A benchtop chiller needs 1,500 back walls a year that hold its coolant ports against the user's spanner, and its mains inlet and breaker; positions are (x, height) in mm from the cabinet's middle at the bench, seen from the front. The three ports, each with a hexagonal key 24 across flats and 1 high and a nut inside, sit at (-80, 282), (84, 72) and (-66, 52), the inlet's 27.5 x 20 opening at (-5, 385) and the breaker's 30.2 x 22.2 opening at (-55, 385). Inside it joins the base at (-20 and 55, 38) and a deck at (±55, 342); outside it joins side panels 238.6 apart with 1.2 inside bends at (±109; 40, 210 and 430), which pull up with 656 N each when the unit is lifted, and a cover at (±70, 464) whose underside lies at 474.8; coolant may spill on it.

A user who tightens a hose fitting tries to turn the port in its wall. Each port therefore sits in a hexagonal hole 24.2 mm across flats, 0.1 mm clear on each side, instead of a round one. The sheet is 1.21 mm thick and the key 1 mm high, so the nut clamps the sheet before it meets the key.

The panel is galvanised steel, punched on a turret press and folded once. Lifting puts 656 / 3 = 219 N on each side fixing, which the nut's shank, 0.9 mm long, presses on its 5.4 mm hole with 219 / (5.4 x 0.9) = 45 MPa, little for steel.

It is 236.2 mm wide, so its edges end where the side panels' bends begin and the flanges lie flat on it. The top edge folds forward 16 mm and supports the cover. Side panels and cover are screwed on from outside into eight pressed-in nuts, so a technician needs only a screwdriver.

The part in FreeCAD (millimetres):

```python
"""Rear panel."""

import math
import FreeCAD as App
import Part
from FreeCAD import Vector

X, Y = Vector(1, 0, 0), Vector(0, 1, 0)
SIDES = (-1, 1)
T, PLATE = 1.21, 1.9  # 18 and 14 gauge steel; each bends with an inside radius of its thickness
HALF, DEPTH, TOP, FOOT_H = 120.5, 582, 476, 25
SEAM = 0.6
FLOOR = FOOT_H + PLATE
REAR_Y = DEPTH - T  # outer face of rear panel
LIP = 16
DECK = 332  # top of the deck
CLEAR, CLINCH = 5, {4: (5.4, 7.9), 5: (6.4, 8.7)}  # clearance hole for M4; shank and body of self-clinching nuts
TUBE_PITCH = 22
ROWS = 4
LEVELS = 12
ROW_PITCH = TUBE_PITCH * math.cos(math.radians(30))
COIL_H = (LEVELS + 0.5) * TUBE_PITCH
COIL_Y, COIL_Z = 32, 50
TUBES = [(COIL_Y + (row + 0.5) * ROW_PITCH, COIL_Z + COIL_H - (level + 1 - row % 2 / 2) * TUBE_PITCH)
         for level in range(LEVELS) for row in range(ROWS)[::1 if level % 2 == 0 and False or level % 2 else -1]]  # the condenser's tubes, as (depth, height) in the refrigerant's order; the coolant inlet is level with the last
LIQUID_Z = TUBES[-1][1]
PUMP_AT = Vector(-66, 452, FLOOR)
PUMP_DRAIN = 25
OUTLET_X = -80
OUTLET_Z = 282
INLET_X = 84
DRAIN_Z = FLOOR + PUMP_DRAIN
PORT_KEY = 24
PORTS = [(OUTLET_X, OUTLET_Z), (INLET_X, LIQUID_Z), (PUMP_AT.x, DRAIN_Z)]  # the inlet empties the evaporator, the drain all the rest
INLET_CUT, INLET_AT, BREAKER_CUT, BREAKER_AT = (27.5, 20), (-5, 385), (30.2, 22.2), (-55, 385)  # IEC 60320 C14

BASE_REAR = [Vector(x, REAR_Y, 38) for x in (-20, 55)]
DECK_REAR = [Vector(s * 55, REAR_Y, DECK + 10) for s in SIDES]
SIDE_REAR = [Vector(s * 109, REAR_Y, z) for s in SIDES for z in (40, 210, 430)]
COVER_REAR = [Vector(s * 70, REAR_Y, TOP - 12) for s in SIDES]


def pierce(seats, d=CLEAR, reach=5):
    """Cutters for round holes through the panel."""
    return [Part.makeCylinder(d / 2, 2 * reach, seat - Y * reach, Y) for seat in seats]


half = HALF - 2 * T


def point(y, z):
    return Vector(-half, y, z)


# the sheet and its lip in section, with the bend between them
bend_y, bend_z = REAR_Y - 2 * T, TOP - 3 * T
c = math.cos(math.radians(45))
low = FOOT_H + SEAM
outside = Part.Arc(point(REAR_Y, bend_z), point(bend_y + 2 * T * c, bend_z + 2 * T * c), point(bend_y, TOP - T))
inside = Part.Arc(point(bend_y, TOP - 2 * T), point(bend_y + T * c, bend_z + T * c), point(REAR_Y - T, bend_z))
section = Part.Wire([
    Part.makeLine(point(REAR_Y, low), point(REAR_Y, bend_z)),
    outside.toShape(),
    Part.makeLine(point(bend_y, TOP - T), point(REAR_Y - LIP, TOP - T)),
    Part.makeLine(point(REAR_Y - LIP, TOP - T), point(REAR_Y - LIP, TOP - 2 * T)),
    Part.makeLine(point(REAR_Y - LIP, TOP - 2 * T), point(bend_y, TOP - 2 * T)),
    inside.toShape(),
    Part.makeLine(point(REAR_Y - T, bend_z), point(REAR_Y - T, low)),
    Part.makeLine(point(REAR_Y - T, low), point(REAR_Y, low)),
])
panel = Part.Face(section).extrude(X * (2 * half))

cutters = pierce(BASE_REAR + DECK_REAR) + pierce(SIDE_REAR + COVER_REAR, CLINCH[4][0])

corner = (PORT_KEY / 2 + 0.1) / math.cos(math.radians(30))
for x, z in PORTS:
    angles = [math.radians(60 * i) for i in range(7)]
    key = Part.makePolygon([Vector(x + corner * math.sin(a), REAR_Y - 2 * T, z + corner * math.cos(a)) for a in angles])
    cutters.append(Part.Face(key).extrude(Y * (4 * T)))

for (x, z), (width, height) in ((INLET_AT, INLET_CUT), (BREAKER_AT, BREAKER_CUT)):
    cutters.append(Part.makeBox(width, 4 * T, height, Vector(x - width / 2, REAR_Y - 2 * T, z - height / 2)))

result = panel.cut(cutters).removeSplitter()
Part.show(result)
```
